A swinging handle plugs a 2.15 kg module into its shelf, pulls it out and serves as the grip. 10,000 a year.

Datum: case front (depth, forwards), centre line (y, right positive), base (z); mm.
- Stay within y ±50.8 and below z 40.9 through 55° of forward swing.
- Behind the toes the case is open below z 4.8, to depth −3; the edge above, at depth 0, stops them at 55°.
- Pivots: 5 mm shoulders at z 10, depth 6.9, free from y ±46.4 to ±48.8; heads, 7 across, end at ±50.3.
- Shelf floor at z 0: slots at y ±47.6, depth 6 to 9.8; front edge at depth 12. The plug needs 72 N either way; allow 50 N by hand, and 100 N in abuse.
- Bezel behind: flange to depth 2.4, below z 14.8 only within y ±46.2; body top z 38; the left air inlet's rim, 18.3 in radius about (−23.4, 20.45) but cut flat at z 37.75, stands to depth 11.2.
- Stop face at depth 10.2, with a captive screw's 4.4 mm shank at (−43.2, 34) and a plunger at (−38.3, 35).
- Latch leaf on the left, outer face y −48.8, with a 3.8 mm square window at z 23, depth 6.9.

Direct pushing takes 72 N, so the handle must be a lever. With the bar's middle 29.4 mm above the pivots and the floor about 11 mm below, the ratio is 2.7. With its own push added, the hand gives 72 / 3.7 = 19.5 N.

Each arm ends in a fork. The toe, 2.5 mm wide and 1.8 mm below the base, works in the slot to push the module in. The prong, 12.5 mm long from the pivot, bears on the floor's edge to push it out. 100 N at the bar puts 135 N on each toe or prong: 135 × 2.9 / 2.08 = 190 MPa. Painted S355 strip, 2 mm, takes this and can be blanked and bent in a progressive die.

The arms step 2 mm inward below z 16, so the pivot heads stay within the case's width. The bar's top is at z 40.4; its rear corner rises only to 40.7 as it swings. A bent tab carries the captive screw and meets the plunger. A half-sheared peg, 3 mm across and 0.9 high, catches the latch.

The model, in CadQuery:

```python
"""Handle. X here is the brief's y, Y its z (up) and Z its depth; the origin is the same."""

from math import radians, tan
import cadquery as cq

WIDTH = 101.6
HEIGHT = 40.9
NOSE = 11.2
BAIL_T, BAIL_R, BAIL_BACK = 2, 1.6, 2.6     # handle
BAIL_TOP = HEIGHT - 0.5                     # its rear edge swings below the top of the case
ARM_Y = 48.6                                # inside face of an arm
JOGGLE_Z, JOGGLE_ANGLE = 15.8, 30
PIVOT_Z = 10
PIVOT_DEPTH = (BAIL_BACK + NOSE) / 2
PIVOT_PLAY = 0.2
PIVOT_D = 5
TOE, TOE_W, TOE_BACK, HEEL_Z = 1.8, 2.5, 7.2, (7, 4)
PRONG, PRONG_ANGLE, FORK_Z = 12.5, 38, 2    # length from the pivot, angle from the plumb line, root of the fork
BAIL_NOTCHES = [(-29.3, 5), (45.4, 2.4)]    # y, width
THUMB, THUMB_SEAT, FERRULE_D = (-43.2, 34), 10.2, 4.4
THUMB_TAB, THUMB_TAB_FOOT = (BAIL_R - ARM_Y, -36.3), 30  # the tab's sides and lower edge
LATCH_Z = 23
LATCH_TIP = 18                              # depth of the latch's tip; here only an ample length to cut back from
PEG_D = 3
PEG_H = 0.9

upper, lower, top = ARM_Y + BAIL_T / 2, ARM_Y - BAIL_T / 2, BAIL_TOP - BAIL_T / 2
rise, bend = BAIL_T / 2 / tan(radians(JOGGLE_ANGLE)), BAIL_R + BAIL_T
# the middle line runs on far below the toes, where the side profile cuts it off
arm = [(lower, -HEIGHT), (lower, JOGGLE_Z - rise), (upper, JOGGLE_Z + rise), (upper, top)]
root, toe_front, (left, right) = THUMB_SEAT - BAIL_R, TOE_BACK + TOE_W, THUMB_TAB

middle = cq.Wire.makePolygon(
    [(-y, z, BAIL_BACK) for y, z in arm] + [(y, z, BAIL_BACK) for y, z in arm[::-1]],
    close=True,
).fillet(BAIL_R + BAIL_T / 2)
handle = (
    cq.Workplane("XY")
    .newObject(middle.offset2D(BAIL_T / 2) + middle.offset2D(-BAIL_T / 2))
    .toPending()
    .extrude(LATCH_TIP)
)

# heels, toes and prongs
side = (
    cq.Workplane("ZY")
    .polyline([
        (BAIL_BACK, BAIL_TOP), (BAIL_BACK, HEEL_Z[0]), (TOE_BACK, HEEL_Z[1]), (TOE_BACK, -TOE),
        (toe_front, -TOE), (toe_front, FORK_Z), (NOSE, FORK_Z), (NOSE, BAIL_TOP),
    ])
    .close()
    .extrude(WIDTH / 2, both=True)
    .edges("|X and <Y")
    .fillet(1)
)
prong = (
    cq.Workplane("ZY", origin=(0, PIVOT_Z, PIVOT_DEPTH))
    .transformed(rotate=(0, 0, PRONG_ANGLE))
    .center(0, -PRONG / 2)
    .rect(TOE_W, PRONG)
    .extrude(WIDTH / 2, both=True)
    .edges("|X")
    .fillet(1)
)
handle = handle.intersect(side.union(prong))

# reliefs on both sides of the tab
handle = handle.cut(
    cq.Workplane("XY", origin=(right + BAIL_T + 0.5 - WIDTH / 2, BAIL_TOP - bend - 0.5, root - 0.2))
    .box(WIDTH / 2, HEIGHT, NOSE, centered=False)
)

# for the thumbscrew and the plunger
tab = (
    cq.Workplane("ZY")
    .polyline([
        (BAIL_BACK, BAIL_TOP), (THUMB_SEAT + BAIL_T, BAIL_TOP), (THUMB_SEAT + BAIL_T, THUMB_TAB_FOOT),
        (THUMB_SEAT, THUMB_TAB_FOOT), (THUMB_SEAT, BAIL_TOP - BAIL_T), (BAIL_BACK, BAIL_TOP - BAIL_T),
    ])
    .close()
    .extrude(WIDTH / 2)
    .edges("|X and >Y and >Z")
    .fillet(bend)
    .edges(cq.selectors.NearestToPointSelector((-WIDTH / 4, BAIL_TOP - BAIL_T, THUMB_SEAT)))
    .fillet(BAIL_R)
)
front = (
    cq.Workplane("XY")
    .polyline([
        (left, HEIGHT), (left, THUMB_TAB_FOOT), (right - 4.5, THUMB_TAB_FOOT),
        (right, THUMB_TAB_FOOT + 4.5), (right, HEIGHT),
    ])
    .close()
    .extrude(LATCH_TIP)
    .edges("|Z and (not >Y)")
    .fillet(3)
)
handle = handle.union(tab.intersect(front))
handle = handle.cut(
    cq.Workplane("XY", origin=(*THUMB, THUMB_SEAT)).circle(FERRULE_D / 2).extrude(BAIL_T)
)

for y, w in BAIL_NOTCHES:
    handle = handle.cut(cq.Workplane("XY", origin=(y, top, BAIL_BACK)).box(w, 2 * BAIL_T, 3.2))

handle = handle.cut(
    cq.Workplane("YZ", origin=(0, PIVOT_Z, PIVOT_DEPTH))
    .circle((PIVOT_D + PIVOT_PLAY) / 2)
    .extrude(WIDTH / 2, both=True)
)

# half-sheared peg for the latch
handle = handle.union(
    cq.Workplane("YZ", origin=(-ARM_Y, LATCH_Z, PIVOT_DEPTH)).circle(PEG_D / 2).extrude(PEG_H)
)
handle = handle.cut(
    cq.Workplane("YZ", origin=(-ARM_Y - BAIL_T, LATCH_Z, PIVOT_DEPTH)).circle(PEG_D / 2).extrude(PEG_H)
)

result = handle
```
